A tractor's lift actuator hangs behind its rear wall from a bracket with two upright side members, and this is one of them; 50 are needed a year, for outdoor use. With y forward from the rear axle and z from the ground, the actuator pulls each member down with 5 kN, or pushes it up with 3.2 kN, at y = −525 mm, through a 40 mm square cross tube centred at y = −462, z = 1,158 mm. The member slides in from behind through a slot in the wall at y = −200 mm, 20 mm wide and open from z = 1,105 to 1,169 mm, bolts to an angle with one M12 at y = −238, z = 1,137 mm, and ends under a bar whose underside is at z = 1,167 mm from y = 255 to 325 mm, in the notch of a keeper at y = 264 to 270 mm; the notch is 20 mm wide, with its floor at z = 1,131.5 mm. Just inside the wall, from y = −194 to −99 mm, the member also passes under a tie whose underside is at z = 1,167 mm.

I treat the member as a lever over the wall: it rests on the slot's lower end, and its tail presses up against the bar. A flat plate does this without joints, so I laser-cut it from 12 mm S355, which leaves 4 mm on each side in the slot.

At the wall it is 60 mm deep. The bending there is 5,000 × 325 / 7,200 mm³ = 226 MPa, against a yield of 355 MPa, even if the angle carries nothing.

The last 70 mm of the top edge is the seat under the bar. Behind it the edge drops 2 mm, so that only the seat touches. The lower edge rises toward the tail and passes about 1 mm above the floor of the keeper's notch, which takes over when the actuator pushes. Chamfered and rounded tail corners help it find its way in. A 13.5 mm hole takes the angle's bolt.

The part in FreeCAD (millimetres):

```python
"""Bridge side, drawn flat: x runs forward from the rear axle, y up from the ground, and the thickness along z."""

import math
import FreeCAD as App
import Part
from FreeCAD import Vector

CLEAR = {3: 3.4, 4: 4.5, 5: 5.5, 6: 6.6, 8: 9, 10: 11, 12: 13.5, 16: 17.5, 18: 20}  # clearance holes
EDGE_BREAK = 0.4  # ground round the large sheets and tube ends that a hand can reach; small pieces are tumbled
BODY_TOP = 1183
WALL_Y = -200
TIE_W = 70
TIE_T = 16
ANTENNA_AT = (205, 290)
BRIDGE_T = 12
BRIDGE_Z = (1105, BODY_TOP - TIE_T)
BRIDGE_AT = (-462, 1158)
BRIDGE_RELIEF = 2  # behind the bar over the tail, the top edge lies so much lower
ANGLE_BOLT_Y = -238
ANGLE_Z = 1137


def contour(*points):
    """A closed outline. A third number rounds that corner; a negative one chamfers it."""
    ends = []
    for before, here, after in zip(points[-1:] + points[:-1], points, points[1:] + points[:1]):
        tip, size = Vector(here[0], here[1], 0), here[2] if len(here) > 2 else 0
        back = (Vector(before[0], before[1], 0) - tip).normalize()
        on = (Vector(after[0], after[1], 0) - tip).normalize()
        half = back.getAngle(on) / 2
        reach = size / math.tan(half) if size > 0 else -size
        crown = tip + (back + on).normalize() * (size / math.sin(half) - size) if size > 0 else None
        ends.append((tip + back * reach, crown, tip + on * reach))
    edges = []
    for (start, crown, end), following in zip(ends, ends[1:] + ends[:1]):
        if crown is not None:
            edges.append(Part.Arc(start, crown, end).toShape())
        elif (end - start).Length > 1e-6:
            edges.append(Part.LineSegment(start, end).toShape())
        if (following[0] - end).Length > 1e-6:
            edges.append(Part.LineSegment(end, following[0]).toShape())
    return Part.Face(Part.Wire(edges))


def break_edges(piece, size):
    """Chamfers the outline of the open piece on both of its sides; with a size of 0 it stays as it is cut."""
    if not size:
        return piece
    sides = sorted(piece.Faces, key=lambda face: face.Area)[-2:]
    return piece.makeChamfer(size, [edge for face in sides for edge in face.OuterWire.Edges])


broken = EDGE_BREAK

low, high = BRIDGE_Z
tail, nose = ANTENNA_AT[1] + TIE_W / 2, BRIDGE_AT[0] - 28

# it rests in the wall's slot, and its tail lies between the bar and the keeper
outline = contour(
    (tail, high - 30, 8),
    (tail, high, -4),
    (tail - TIE_W, high),
    (tail - TIE_W - 10, high - BRIDGE_RELIEF),
    (-270, high - BRIDGE_RELIEF, 60),
    (nose, 1190, 6),
    (nose, 1130, 6),
    (-265, low, 60),
    (WALL_Y + 80, low),
)
sheet = outline.extrude(Vector(0, 0, BRIDGE_T))
sheet = sheet.cut(Part.makeCylinder(CLEAR[12] / 2, BRIDGE_T + 2, Vector(ANGLE_BOLT_Y, ANGLE_Z, -1)))
sheet = break_edges(sheet, broken)

result = sheet
Part.show(result)
```
